Between the hull of a spraying robot and its liquid tank lies a deck that carries the whole upper body. One is needed per robot, 100 a year. Origin: centreline, midway along the wheelbase, x to the rear, in mm.

- It rests on eight posts, 25 across, at x ±140 and ±250, y ±100; M6 screws enter them from above.
- A flat-bottomed tray lies on it. M5 screws from the tray need threads at x −205, −25 and 155 with y ±150, and at x 264 and 312 with y −25.
- The tank's shelf presses down with 600 N along two strips, 108 to 160 from the centreline, x −225 to 175.
- Cable pipes in 30 mm grommets pass at (−320, −100) and (200, 30).
- The tray drains through 8 mm holes at x −155 and 195, y ±190; the deck must leave them open below.
- Room: x −355 to 368, y ±226, and 30 below the top face.
- Mass should be low; spilled liquid must not collect.

The load comes down close beside the posts, so the deck needs stiff edges more than a thick plate. I fold it from 2 mm 5052 sheet, 688 × 444 mm, with a 25 mm flange turned down on all four sides. Turned down, the flanges leave the top flat for the tray and hold no liquid. The long flanges run on at their ends to close the corners.

Eleven windows with 12 mm corner radii remove just over half of the top, about 0.85 kg. They stay clear of the posts and screws; the shelf's strips cross some of them, and there the shelf has to bridge the gap. The tray's four drains open into side windows. Webs 40 mm wide join the inner posts across the deck, and 40 mm webs between the side windows carry the six shelf screws. The narrowest strip, 10 mm, lies between the middle window and the side windows.

The eight M5 points are 6.4 mm holes for clinch nuts, because 2 mm of aluminium is too thin to tap. Post holes are 6.6 mm. Laser cutting makes the windows without tooling.

CAD program (CadQuery, mm):

```python
"""Deck. Heights (z) are measured from the floor that the robot stands on."""

import cadquery as cq

SHEET = 2
POSTS = [(x, y) for y in (-100, 100) for x in (-250, -140, 140, 250)]
DECK_X, DECK_Y, DECK_Z, DECK_TOP = (-354, 334), 222, 285, 310
DECK_WINDOWS = [(-330, -160, -70, 70), (-120, 120, -125, 125), (160, 240, -70, 0),
                *((*xs, side * 135, side * 202) for side in (-1, 1) for xs in ((-335, -225), (-185, -45), (-5, 135), (175, 315)))]
RISERS = [(-320, -100), (200, 30)]
RISER_D = 30
SHELF_SCREWS = [(x, y) for y in (-150, 150) for x in (-205, -25, 155)]
SOLENOID_AT = (288, -25)
PIPE_EARS = [(-24, 0), (24, 0)]
CLEAR = {3: 3.4, 4: 4.5, 5: 5.5, 6: 6.6, 8: 9.0}
CLINCH = {3: (4.2, 6.3, 1.5), 4: (5.4, 7.9, 2), 5: (6.4, 8.7, 2)}  # hole, body, height


def shifted(origin, points):
    return [(origin[0] + x, origin[1] + y) for x, y in points]


def slab(x0, x1, y0, y1, z0, z1):
    return (
        cq.Workplane("XY", origin=((x0 + x1) / 2, (y0 + y1) / 2, z0))
        .rect(abs(x1 - x0), abs(y1 - y0))
        .extrude(z1 - z0)
    )


def bend_radius(thickness):
    return thickness if thickness < 3 else thickness + 1


SHEET_BEND = bend_radius(SHEET) + SHEET
TRAY_FLOOR_SCREWS = [*SHELF_SCREWS, *shifted(SOLENOID_AT, PIPE_EARS)]

front, rear, y = DECK_X[0] + SHEET_BEND, DECK_X[1] - SHEET_BEND, DECK_Y - SHEET_BEND

# side flanges, as a channel along x
sides = (
    slab(front + 1, rear - 1, -DECK_Y, DECK_Y, DECK_Z, DECK_TOP)
    .edges("|X and >Z").fillet(SHEET_BEND)
    .cut(
        slab(front + 1, rear - 1, SHEET - DECK_Y, DECK_Y - SHEET, DECK_Z, DECK_TOP - SHEET)
        .edges("|X and >Z").fillet(bend_radius(SHEET))
    )
)

# front and rear flanges, as a channel along y
ends = (
    slab(*DECK_X, 1 - y, y - 1, DECK_Z, DECK_TOP)
    .edges("|Y and >Z").fillet(SHEET_BEND)
    .cut(
        slab(DECK_X[0] + SHEET, DECK_X[1] - SHEET, 1 - y, y - 1, DECK_Z, DECK_TOP - SHEET)
        .edges("|Y and >Z").fillet(bend_radius(SHEET))
    )
)

deck = slab(front, rear, -y, y, DECK_TOP - SHEET, DECK_TOP).union(sides).union(ends)

# the side walls run on below the bends to close the corners
for y0, y1 in ((-DECK_Y, SHEET - DECK_Y), (DECK_Y - SHEET, DECK_Y)):
    deck = deck.union(slab(*DECK_X, y0, y1, DECK_Z, DECK_TOP - SHEET_BEND - SHEET))

deck = (
    deck.copyWorkplane(cq.Workplane("XY", origin=(0, 0, DECK_TOP)))
    .pushPoints(POSTS).hole(CLEAR[6], SHEET)
    .pushPoints(RISERS).hole(RISER_D, SHEET)
    .pushPoints(TRAY_FLOOR_SCREWS).hole(CLINCH[5][0], SHEET)
)
for window in DECK_WINDOWS:
    deck = deck.cut(slab(*window, DECK_TOP - SHEET, DECK_TOP).edges("|Z").fillet(12))

result = deck
```
